Two of these parts, with inner faces 43 mm apart, link a plow's 34 mm cross tube to the actuator that raises it. The actuator's pin has a 14 mm sleeve and, when lifting, sits 35 mm behind and 37 mm above the tube's axis; it pulls up and back, within 6° of the line from the tube's axis to the pin, with at most 2,500 N on the pair. When the plow meets a bump it must be able to rise 25 mm past the pin without load, while the actuator's 38 mm wide end cap passes between the two. Soil and water get everywhere, and 800 are made a year.

The free rise calls for a slot, not a round hole. It runs straight down from the lifting position, 25 mm between end centres and 14.4 mm wide for the 14 mm sleeve. The plow's weight keeps the pin at the top until the ground lifts the plow.

While lifting, the line of pull stays within about 5 mm of the tube's axis. The plate is therefore pulled and hardly bent, and 4 mm S235 is enough. Half the load, 1,250 N, bears on the slot's end with 1,250 / (14 × 4) = 22 MPa.

The outline wraps the slot and the tube's hole with about 8 mm of metal each, joined by tangents. The thin flat shape leaves 2.5 mm on each side of the actuator's cap. It is laser-cut, deburred, welded to the tube through its 34.3 mm hole and powder coated.

CAD program (build123d, mm):

```python
"""Plow lug, in the machine's coordinates: y runs rearward and z up.

The origin is not on the tube: its axis lies at PUSH_TUBE_AT, and the pin, when lifting, at PLOW_EYE.
"""

import math
from build123d import *

EAR_T = 4
LINK_SLEEVE_D = 14
SLEEVE_PLAY = 0.4
SLEEVE_HOLE = LINK_SLEEVE_D + SLEEVE_PLAY
PUSH_TUBE = (34, 3)
PUSH_TUBE_AT = (-604, 94)
PLOW_EYE = (-569, 131)
PLOW_FLOAT = 25


def polar(r, degrees, centre=(0, 0)):
    return centre[0] + r * math.cos(math.radians(degrees)), centre[1] + r * math.sin(math.radians(degrees))


def lever(a, ra, b, rb):
    """Two round ends joined by their tangents."""
    heading = math.degrees(math.atan2(b[1] - a[1], b[0] - a[0]))
    flank = math.degrees(math.acos((ra - rb) / math.dist(a, b)))
    with BuildSketch() as sketch:
        with BuildLine():
            ends = [[polar(r, turn + s * flank * way, c) for s in (1, -1)] for c, r, turn, way in ((a, ra, heading, 1), (b, rb, heading, -1))]
            ThreePointArc(ends[0][0], polar(-ra, heading, a), ends[0][1])
            Line(ends[0][1], ends[1][0])
            ThreePointArc(ends[1][0], polar(rb, heading, b), ends[1][1])
            Line(ends[1][1], ends[0][0])
        make_face()
    return sketch.sketch


def pierce(plane, d, spots, depth=12):
    """Round holes through what lies within depth of the plane."""
    with BuildSketch() as sketch:
        with Locations(*spots):
            Circle(d / 2)
    extrude(plane * sketch.sketch, depth, both=True, mode=Mode.SUBTRACT)


def flat_piece(shape, t, *holes):
    """A laser-cut plate about the YZ plane, with holes (diameter, y, z)."""
    with BuildPart() as plate:
        extrude(Plane.YZ * shape, t / 2, both=True)
        for d, *spot in holes:
            pierce(Plane.YZ, d, [tuple(spot)])
    return plate.part


low = (PLOW_EYE[0], PLOW_EYE[1] - PLOW_FLOAT)
with BuildSketch() as shape:
    add([lever(PUSH_TUBE_AT, 25, PLOW_EYE, 15), lever(PUSH_TUBE_AT, 25, low, 15), lever(PLOW_EYE, 15, low, 15)])
    with Locations((PLOW_EYE[0], PLOW_EYE[1] - PLOW_FLOAT / 2)):
        SlotCenterToCenter(PLOW_FLOAT, SLEEVE_HOLE, rotation=90, mode=Mode.SUBTRACT)

result = flat_piece(shape.sketch, EAR_T, (PUSH_TUBE[0] + 0.3, *PUSH_TUBE_AT))
```
